On a combat robot's fixed 17 mm weapon axle, the right bearing must be held at its distance from the upright that carries the axle. From the upright's inner face, the bearing's inner ring, 22 mm across, starts at 44.5 mm; only that ring may be touched.
The weapon's pulley spins round the axle from 30.5 mm on, and its lip, with a 23 mm bore, begins at 42.5 mm. The upright has an 8 mm hole for a lock pin, centred 28 mm from the axle, which must stay open. The axle's M8 nut clamps the whole stack with up to 10 kN, and blows on the weapon try to tilt the axle in the upright. Three are needed each year, as light as possible.

A slim tube with a broad foot answers both ends. The tube is 21.5 mm outside, so it stays within the bearing's inner ring and passes the spinning lip with 0.75 mm to spare all round. Its 17.25 mm bore slides over the axle. The nut's 10 kN presses on 93 mm² at the tube's chamfered end, or 108 MPa, which 6061 bears.

At the upright a 47 mm foot, 8 mm thick, gives the clamped joint a wide base against tilting. Its rim stops 0.5 mm short of the lock pin's hole.

Only the foot's rim and centre need to touch the upright. A ring from 25 to 41 mm across is hollowed 5.5 mm deep between them, which saves about 12 g and leaves a 2.5 mm web. The piece is turned from bar, and the hollow is milled.

CAD program (CadQuery, mm):

```python
"""Axle spacer right."""

import cadquery as cq

LEAD_IN = 0.5
EDGE_BREAK = 0.3
UPRIGHT_X = 88
BAR_X = 27.5
BAR_T = 12
BAR_FACE_X = BAR_X + BAR_T
HUB_PILOT = 3
HUB_SHORT = 0.3
HUB_ENDS = (HUB_SHORT - BAR_FACE_X, BAR_FACE_X + HUB_PILOT)
LOCATING_LEDGE = 1
TUBE_D, TUBE_BORE = 21.5, 17.25  # the tube's end bears on the bearing's inner ring only
SPACER_FOOT = (47, 8)
SPACER_HOLLOW = (25, 41, 5.5)  # in the foot: inside, outside, depth


def half_section(outside, inside):
    """The sketch of a turned piece from its (diameter, z) points, both lists with z rising."""
    points = [(d / 2, z) for d, z in [*outside, *inside[::-1]]]
    return cq.Workplane("XZ").polyline(points).close()


def barrel(d, start, end, first=EDGE_BREAK, last=EDGE_BREAK):
    """Points of one outside diameter with a chamfer at either end; a negative chamfer opens a bore."""
    return list(dict.fromkeys([(d - 2 * first, start), (d, start + abs(first)), (d, end - abs(last)), (d - 2 * last, end)]))


def spacer_profile(length):
    foot_d, foot_t = SPACER_FOOT
    return [*barrel(foot_d, 0, foot_t, EDGE_BREAK, 1), *barrel(TUBE_D, foot_t, length, 0)], barrel(TUBE_BORE, 0, length, -LEAD_IN, -EDGE_BREAK)


SPACER_RIGHT_PROFILE = spacer_profile(UPRIGHT_X - HUB_ENDS[1] - LOCATING_LEDGE)

inside, outside, depth = SPACER_HOLLOW
hollow = cq.Workplane("XY").circle(outside / 2).circle(inside / 2).extrude(depth)
spacer = half_section(*SPACER_RIGHT_PROFILE).revolve(360, (0, 0, 0), (0, 1, 0)).cut(hollow)

result = spacer
```
